- A hard stop under a tool head that rests on steel plates. Sprung balls normally carry the head; this piece lands only when they are pushed in too far.
- Fixing face: flat, 19 mm above the steel plate, with one M8 thread. The thread's centre is the datum.
- The balls have 3 mm of travel in all. The sole must stay clear of the plate while they carry the head, and land before they reach their end, worn or new.
- A second stop of the same kind sits on a thread 62 mm away; at right angles to that line, a sensor's window begins 35 mm away.
- Load: 2.5 kN if the head comes down hard on this stop alone.
- Scale and grit. It must not score the steel, and is replaced when worn.
- 3,000 a year.

Height settles first: 19 mm less a 2 mm gap leaves a block 17 mm thick. It lands after 2 mm of the balls' 3 mm, so it has 1 mm to wear, and is changed before that is gone. A 16 mm block would land just as the balls reach their end, and once it had worn they would take the blow and could dent the plate. The three round feet under the head's other end still leave 3 mm, so I have asked their designer to make them 1 mm thicker as well.

It should wear instead of the customer's plate, so I use aluminium 6061-T6, which at about 95 HB is somewhat softer than mild steel plate at about 120 HB. A 60 mm square is about the largest that fits, with 2 mm to its neighbour and 5 mm to the sensor's window. At 2.5 kN the sole presses with only 0.7 MPa, so a hard landing leaves no dent.

One M8 screw from below holds it and makes it quick to change. Its head sits in a well 16 mm wide and 9 mm deep, sunk 1 mm into the sole, so it cannot touch the plate until 1 mm has worn away. That leaves 8 mm of metal under the head.

The piece is a slice sawn from square bar. Only the well and its hole are milled, and the cut edges broken by 0.3 mm, which isn't drawn.

The model, in FreeCAD:

```python
"""Shoe pad, the stop as it hangs under the head. The thread's axis is x = y = 0; the fixing face is at z = -74 and the sole at z = -91."""

import FreeCAD as App
import Part
from FreeCAD import Vector

CLEAR = {3: 3.4, 4: 4.5, 5: 5.5, 6: 6.6, 8: 9, 10: 11, 12: 13.5, 16: 17.5, 24: 30}

LEG_LENGTH = 62
WORK_LEVEL = -93
BALL_TRAVEL = 3
WEAR = 1  # the sole lands so far before the balls reach their end
SOLE = WORK_LEVEL + BALL_TRAVEL - WEAR
SHOE_THICK = 12
BALL_SEAT = -LEG_LENGTH - SHOE_THICK
SHOE_PAD = 60
PAD_WELL, WELL_DEPTH = 16, 9  # diameter and depth
PAD_HOLE = CLEAR[8]

thick = BALL_SEAT - SOLE
sole = Part.makeBox(SHOE_PAD, SHOE_PAD, thick, Vector(-SHOE_PAD / 2, -SHOE_PAD / 2, SOLE))
sole = sole.cut(Part.makeCylinder(PAD_WELL / 2, WELL_DEPTH, Vector(0, 0, SOLE)))
sole = sole.cut(Part.makeCylinder(PAD_HOLE / 2, thick + 2, Vector(0, 0, SOLE - 1)))

result = sole
Part.show(result)
```
